- Stops the piston of a 16 mm air cylinder softly and quietly at one end of its stroke. Each cylinder has two, so 4,000 a year.
- Seat: a round recess in the end cover, 1 mm deep, 12 mm across at its neck and 12.6 mm at its floor. The part must stay there by itself.
- The piston's stop plane lies 2 mm from the recess's floor.
- It is met at the front by a flat piston face 14.8 mm across, and at the rear by a nut with a round face of 9.9 mm.
- A 5 mm rod passes through the middle at the front, with air flowing round it.
- At rest against the stop, air from the middle must still reach the whole piston, or it starts sluggishly.
- Up to 141 N at the front and 127 N at the rear; 500 mm/s; oil mist; 0 to 60 °C.

Urethane suits repeated blows and is soft enough to snap into an undercut seat, which a stiff plastic would not enter. At 4,000 a year a small mould makes sense, and one shape serves both ends.

The foot is 12.8 mm across and snaps into the undercut recess, slightly squeezed, so it needs no glue. The ring is 2 mm thick: half is held in the recess and half stands out to be compressed.

The bore is 7 mm, which leaves 1 mm round the rod for air. It also decides the contact at the rear, where only the nut's 9.9 mm face lands. That leaves about 30 mm² after the slots, and 127 N makes about 4 MPa.

Four slots, 1.5 mm wide and 0.6 mm deep, cross the striking face. Without them the ring would seal against the piston, and the air would first press on the middle alone.

The part in FreeCAD (millimetres):

```python
"""Bumper."""

import FreeCAD as App
import Part
from FreeCAD import Vector

BUMPER_D = 12.2
BUMPER_BORE = 7
BUMPER_T = 2
DOVETAIL, DOVETAIL_L = 0.6, 0.7
BUMPER_SLOT_W, BUMPER_SLOT_DEEP, BUMPER_SLOTS = 1.5, 0.6, 4
UP = Vector(0, 0, 1)


def half_section(corners):
    """The half section of a round piece, from its corners as (diameter, z)."""
    points = [Vector(d / 2, 0, z) for d, z in corners]
    return Part.Face(Part.makePolygon(points + points[:1]))


def dovetail(d, z0, z1):
    return [(d + DOVETAIL, z0), (d, z0 + DOVETAIL_L), (d, z1)]


section = half_section([(BUMPER_BORE, 0), *dovetail(BUMPER_D, 0, BUMPER_T), (BUMPER_BORE, BUMPER_T)])
bumper = section.revolve(Vector(0, 0, 0), UP, 360)

slot_l = BUMPER_D - BUMPER_SLOT_W * 2
slot = Part.makeBox(
    slot_l,
    BUMPER_SLOT_W,
    BUMPER_SLOT_DEEP,
    Vector(BUMPER_D / 2 - slot_l / 2, -BUMPER_SLOT_W / 2, BUMPER_T - BUMPER_SLOT_DEEP),
)
for i in range(BUMPER_SLOTS):
    bumper = bumper.cut(slot.rotated(Vector(0, 0, 0), UP, i * 360 / BUMPER_SLOTS))

result = bumper
Part.show(result)
```
